Body of a pneumatic gripper: cylinder, jaw guide, robot mount. Origin: centre of the jaw side; z toward the robot, x along the jaws.
- Two greased steel jaws: flanges 30.89 wide, z 8.56–22.44; necks 16.6; 125 N m tilt each.
- Crosshead 35.5x11 between them, rising to z 25.
- Rod bush: 24.07 shank, z 25.5–32.
- Piston for a 50 bore, z 33.8–57, seal above z 34.8, 8 bar either side.
- Cover 66x60, gasket seat z 56.5: M5 ±21.5/±24, 3 mm pins ±28/20.5, air ±28/13.5.
- Flush plate 35x38x2: M3 ±12/±13.
- Switch sleeves 10.4x7.5 at x ±56, from z 23.3, M5 clamp screws.
- Sensor bracket on the left end, x -50: M3 at y -5.8, z 42.5 and 50.5.
- Name plate 43.5x11x0.5, front.
- Robot face z 63: M8 on 82x45 (or M6 from below), 6 H7 dowels 82 apart; side M8 screws ±41, z 33.
- G1/8 ports, front.
At most 0.8 kg. 1,000 yearly.

Guide, cylinder and mount share one block, so no joint lies between them. At about 0.22 litres it weighs 0.6 kg in 7075-T6; steel would weigh 1.7 kg. It is milled from bar, since 1,000 a year hardly repay a casting die, and hard anodised 50 microns thick for the sliding jaws.

The T-slot is 31 x 14 mm, which leaves 0.11 mm of play bare and 0.06 mm coated. Its corners have a 1 mm radius because the jaws' tilt loads them at every grip.

The bore is cut to 50.05 mm to leave room for the coat. The bush's seat, the dowel and pin holes and the threads are cut to their final size and must be masked: a coat would close the holes by 0.05 mm, keep the dowels out and raise the bush's press fit from 0.07 to 0.12 mm. The bore's 5 mm outer wall sees 0.8 x 25 / 5 = 4 MPa.

Air runs in 3.5 mm galleries to 5 mm risers under the cover's air holes. One continues by a channel to the piston's top, the other by a cross drilling to a window at the bore's floor. The window ends at z 34.5, under the seal's track.

Two lands, 16.8 mm wide beside the cover, carry the robot's plate.

The part in build123d (millimetres):

```python
"""Housing."""

import math
from build123d import *

M3 = (3, 0.5, 2.5)
M5 = (5, 0.8, 4.2)
M8 = (8, 1.25, 6.8)
G18 = (9.728, 0.907, 8.8)  # G1/8 to ISO 228
DRILL_POINT = 140
EDGE = 0.3  # broken edges and the mouths of holes
LEAD_IN, LEAD_ANGLE = 0.7, 30  # where a seal passes
LEAD_WIDTH = LEAD_IN * math.tan(math.radians(LEAD_ANGLE))
COAT = 0.05  # the housing's hard anodising; half grows outward, so a bore or slot closes by this much


def corners(x, y):
    return [(x, y), (-x, y), (-x, -y), (x, -y)]


def pair(x, y):
    return [(-x, y), (x, y)]


LENGTH, BLOCK_L, WIDTH, HEIGHT = 125, 100, 60, 63
SHOULDER_Z, STEP_X, STEP_Z = 30.5, 59, 28
END_BEVEL_ANGLE, LONG_BEVEL = 30, 11
RECESS_L, RECESS_DEPTH = 66.4, 6.5
RECESS_Z = HEIGHT - RECESS_DEPTH
SLOT_W, SLOT_NECK, SLOT_Z0, SLOT_Z1 = 31, 17, 8.5, 22.5
SLOT_R = 1  # the slot's corners bear the jaws' tilting moment at every grip
POCKET_L, POCKET_R, POCKET_Z = 42, 6.5, 25.5  # 0.5 over the crosshead at its highest
MOUNT_X, MOUNT_Y = 41, 22.5
MOUNT_HOLES, DOWEL_HOLES = corners(MOUNT_X, MOUNT_Y), pair(MOUNT_X, 0)
DOWEL_D = 6
MOUNT_TAP, DOWEL_DEPTH = 16, 10
REAM_STOCK, REAM_RUNOUT = 0.2, 1.5  # pilot under a reamed hole
MOUNT_CBORE_D, MOUNT_CBORE_DEPTH = 11, 43  # for ISO 4762 M6 from the jaw side
SIDE_HOLES, SIDE_CBORE_D = pair(MOUNT_X, 33), 16
SIDE_D, SIDE_CBORE_DEPTH = 9, 20
BRACKET_HOLES, BRACKET_TAP, BRACKET_DRILL = [(-5.8, 42.5), (-5.8, 50.5)], 5, 6.5  # M3 in the left wall
BORE_D = 50
FLOOR_Z = 32
BARE_BORE_D = BORE_D + COAT
BUSH_D = 24
BUSH_MOUTH = 0.5
PORT_X, PORT_Z = 30.5, 48
PORT_TAP, PORT_DRILL = 8, 10.5
FEED_X, FEED_Y = 28, 13.5  # the risers, under the cover's air holes
FEEDS = pair(FEED_X, FEED_Y)
CHANNEL_ANGLE, CHANNEL_L = math.degrees(math.atan2(FEED_Y, -FEED_X)), math.hypot(FEED_X, FEED_Y)
CHANNEL_W, CHANNEL_DEPTH = 5, 1.8  # from the left riser into the bore, above the seal's track
SCALLOP_AT, SCALLOP_DEPTH = 22, 8  # a cone that leads the seal past the channel's mouth
CROSS_X, PLUG_Z = 26.5, 33.5  # plugged drilling to the rod side
CROSS_Z = PLUG_Z - 0.3  # it lies low in the plug's core, under the seal's track
AIR_D, GALLERY_X, GALLERY_DEPTH = 3.5, 28.5, 45
RISER_D, RISER_OVERRUN = 5, 2  # wide enough for a deburring tool to reach the lowest crossing
RISER_DEPTHS = [RECESS_Z - z + RISER_OVERRUN for z in (PORT_Z, CROSS_Z)]
WINDOW_D, WINDOW_H, WINDOW_X = 25, 2.5, 16.5  # opens the cross drilling into the bore
PLUG_TAP, PLUG_DRILL = 7, 9.5
SENSOR_X = 56
SLEEVE_D = 10.5
SLEEVE_Z = 23.3
SENSOR_HOLE_D = 7
CLAMP_Z, CLAMP_HOLE_D = 26.5, 5.3
CLAMP_HOLE_DEPTH = 14
LABEL_L = 43.5
LABEL_W = 11
LABEL_Z = 20
LABEL_GAP = 0.25
LABEL_RECESS = 0.6
COVER_SCREWS = corners(21.5, 24)
COVER_TAP = 11.5
COVER_DRILL = 14
COVER_PINS = pair(FEED_X, 20.5)  # ISO 2338 pins: gasket and cover go on one way only
PIN_D = 3
PIN_DEPTH = 5
PIN_PRESS = 0.02
LIP_CHAMFER = 0.4
PLATE_T = 2
PLATE_RECESS_L = 35.4
PLATE_SCREWS = corners(12, 13)
PLATE_TAP, PLATE_DRILL = 4.75, 5.5  # blind, so that the guide's running faces stay whole


def point_length(d):
    return d / 2 / math.tan(math.radians(DRILL_POINT / 2))


def half_width(x):
    """Half the housing's width at x on a bevelled guide end."""
    return WIDTH / 2 - (x - BLOCK_L / 2) * math.tan(math.radians(END_BEVEL_ANGLE))


GUIDE_END = [(BLOCK_L / 2, -WIDTH / 2), (LENGTH / 2, -half_width(LENGTH / 2)),
             (LENGTH / 2, half_width(LENGTH / 2)), (BLOCK_L / 2, WIDTH / 2)]
HOUSING_PLAN = GUIDE_END + [(-x, -y) for x, y in GUIDE_END]


class SteppedHole(BasePartObject):
    """A hole of (diameter, depth) steps, with a 90 degree chamfer at its mouth and a drill's point or a flat floor."""

    def __init__(self, *steps, mouth=EDGE, pointed=True):
        radius = steps[0][0] / 2
        outline, top = [(0, 0)] + ([(radius + mouth, 0)] if mouth else []), mouth
        for d, depth in steps:
            outline += [(d / 2, -top), (d / 2, -depth)]
            top = depth
        outline.append((0, -top - (point_length(steps[-1][0]) if pointed else 0)))
        with BuildPart(mode=Mode.PRIVATE) as hole:
            with BuildSketch(Plane.XZ):
                Polygon(*reversed(outline), align=None)
            revolve(axis=Axis.Z)
        super().__init__(hole.part, mode=Mode.SUBTRACT)


front, top, recess = Plane.XZ.offset(WIDTH / 2), Plane.XY.offset(HEIGHT), Plane.XY.offset(RECESS_Z)
jaw_face = Plane((0, 0, 0), x_dir=(1, 0, 0), z_dir=(0, 0, -1))
with BuildPart() as housing:
    # Guide with bevelled, stepped ends
    with BuildSketch():
        Polygon(*HOUSING_PLAN, align=None)
    extrude(amount=STEP_Z)
    chamfer([e for e in housing.edges().group_by(Axis.Z)[-1] if abs(e.center().X) > STEP_X], EDGE)
    with BuildSketch(Plane.XY.offset(STEP_Z)):
        Polygon(*HOUSING_PLAN, align=None)
        Rectangle(2 * STEP_X, WIDTH, mode=Mode.INTERSECT)
    extrude(amount=SHOULDER_Z - STEP_Z)
    chamfer(housing.edges().group_by(Axis.Z)[-1].filter_by(Axis.Y), EDGE)
    # Cylinder block with the cover's recess between two lands
    with BuildSketch(Plane.XY.offset(SHOULDER_Z)):
        Rectangle(BLOCK_L, WIDTH)
    extrude(amount=HEIGHT - SHOULDER_Z)
    with BuildSketch(recess):
        Rectangle(RECESS_L, WIDTH)
    extrude(amount=RECESS_DEPTH, mode=Mode.SUBTRACT)
    chamfer(housing.edges().group_by(Axis.Z)[-1], EDGE)
    # Long bevels, T-slot, the crosshead's pocket and the plate's recess
    with BuildSketch(Plane.YZ) as section:
        Rectangle(SLOT_NECK, SLOT_Z0, align=(Align.CENTER, Align.MIN))
        with Locations((0, SLOT_Z0)):
            RectangleRounded(SLOT_W, SLOT_Z1 - SLOT_Z0, SLOT_R, align=(Align.CENTER, Align.MIN))
        chamfer(section.vertices().group_by(Axis.Y)[1].sort_by(Axis.X)[1:3], LIP_CHAMFER)
        Polygon((WIDTH / 2 - LONG_BEVEL, 0), (WIDTH / 2, 0), (WIDTH / 2, LONG_BEVEL), align=None)
        mirror(about=Plane.YZ)
    extrude(amount=LENGTH / 2, both=True, mode=Mode.SUBTRACT)
    with BuildSketch(Plane.XY.offset(SLOT_Z1)):
        RectangleRounded(POCKET_L, SLOT_NECK, POCKET_R)
    extrude(amount=POCKET_Z - SLOT_Z1, mode=Mode.SUBTRACT)
    with BuildSketch():
        Rectangle(PLATE_RECESS_L, WIDTH)
    extrude(amount=PLATE_T, mode=Mode.SUBTRACT)
    # Cylinder bore and the rod bush's seat
    with BuildSketch(Plane.XZ):
        Polygon((0, SLOT_Z1), (BUSH_D / 2, SLOT_Z1), (BUSH_D / 2, FLOOR_Z - BUSH_MOUTH), (BUSH_D / 2 + BUSH_MOUTH, FLOOR_Z),
                (BARE_BORE_D / 2, FLOOR_Z), (BARE_BORE_D / 2, RECESS_Z - LEAD_IN), (BARE_BORE_D / 2 + LEAD_WIDTH, RECESS_Z),
                (0, RECESS_Z), align=None)
    revolve(axis=Axis.Z, mode=Mode.SUBTRACT)
    # Air: ports and galleries, risers, the cross drilling with its window, and the channel over the piston
    with Locations(front):
        with Locations(*pair(PORT_X, PORT_Z)):
            SteppedHole((G18[0], PORT_TAP), (G18[2], PORT_DRILL), pointed=False)
        with Locations(*pair(GALLERY_X, PORT_Z), (CROSS_X, CROSS_Z)):
            SteppedHole((AIR_D, GALLERY_DEPTH), mouth=0)
        with Locations((CROSS_X, PLUG_Z)):
            SteppedHole((M5[0], PLUG_TAP), (M5[2], PLUG_DRILL))
    for (x, y), depth in zip(FEEDS, RISER_DEPTHS):
        with Locations((x, y, RECESS_Z)):
            SteppedHole((RISER_D, depth), mouth=0)
    with BuildSketch(Plane.XY.offset(FLOOR_Z)), Locations((WINDOW_X, 0)):
        Circle(WINDOW_D / 2)
    extrude(amount=WINDOW_H, mode=Mode.SUBTRACT)
    with BuildSketch(recess), PolarLocations(CHANNEL_L / 2, 1, CHANNEL_ANGLE):
        SlotCenterToCenter(CHANNEL_L, CHANNEL_W)
    extrude(amount=-CHANNEL_DEPTH, mode=Mode.SUBTRACT)
    with Locations(recess), PolarLocations(SCALLOP_AT, 1, CHANNEL_ANGLE):
        Cone(0, SCALLOP_DEPTH * LEAD_WIDTH / LEAD_IN, SCALLOP_DEPTH, align=(Align.CENTER, Align.CENTER, Align.MAX), mode=Mode.SUBTRACT)
    # Mounting from the base, from the jaw side and from the front
    with Locations(top):
        with Locations(*MOUNT_HOLES):
            SteppedHole((M8[0], MOUNT_TAP), (M8[2], HEIGHT - MOUNT_CBORE_DEPTH))
        with Locations(*DOWEL_HOLES):
            SteppedHole((DOWEL_D, DOWEL_DEPTH), (DOWEL_D - REAM_STOCK, DOWEL_DEPTH + REAM_RUNOUT))
    with Locations(jaw_face), Locations(*MOUNT_HOLES):
        Hole(MOUNT_CBORE_D / 2, MOUNT_CBORE_DEPTH)
    with Locations(front), Locations(*SIDE_HOLES):
        SteppedHole((SIDE_CBORE_D, SIDE_CBORE_DEPTH), (SIDE_D, WIDTH))
    chamfer(housing.faces().sort_by(Axis.Y)[-1].edges().filter_by(GeomType.CIRCLE), EDGE)
    # The cover's pin holes, and threads for cover, plate and sensor bracket
    with Locations(recess), Locations(*COVER_PINS):
        SteppedHole((PIN_D - PIN_PRESS, PIN_DEPTH), (PIN_D - REAM_STOCK, PIN_DEPTH + REAM_RUNOUT))
    with Locations(recess), Locations(*COVER_SCREWS):
        SteppedHole((M5[0], COVER_TAP), (M5[2], COVER_DRILL))
    with Locations(jaw_face.offset(-PLATE_T)), Locations(*PLATE_SCREWS):
        SteppedHole((M3[0], PLATE_TAP), (M3[2], PLATE_DRILL), pointed=False)
    with Locations(*[Plane((-BLOCK_L / 2, y, z), z_dir=(-1, 0, 0)) for y, z in BRACKET_HOLES]):
        SteppedHole((M3[0], BRACKET_TAP), (M3[2], BRACKET_DRILL))
    # Sensor seats with their ledges, and the clamp screws' holes
    with Locations(Plane.XY.offset(SHOULDER_Z)), Locations(*pair(SENSOR_X, 0)):
        CounterBoreHole(SENSOR_HOLE_D / 2, SLEEVE_D / 2, SHOULDER_Z - SLEEVE_Z, SHOULDER_Z - SLOT_Z1)
    with Locations(front), Locations(*pair(SENSOR_X, CLAMP_Z)):
        CounterBoreHole(M5[0] / 2, CLAMP_HOLE_D / 2, CLAMP_HOLE_DEPTH, WIDTH / 2)
    # Name plate's recess
    with BuildSketch(front), Locations((0, LABEL_Z)):
        SlotOverall(LABEL_L + 2 * LABEL_GAP, LABEL_W + 2 * LABEL_GAP)
    extrude(amount=-LABEL_RECESS, mode=Mode.SUBTRACT)

result = housing.part
```
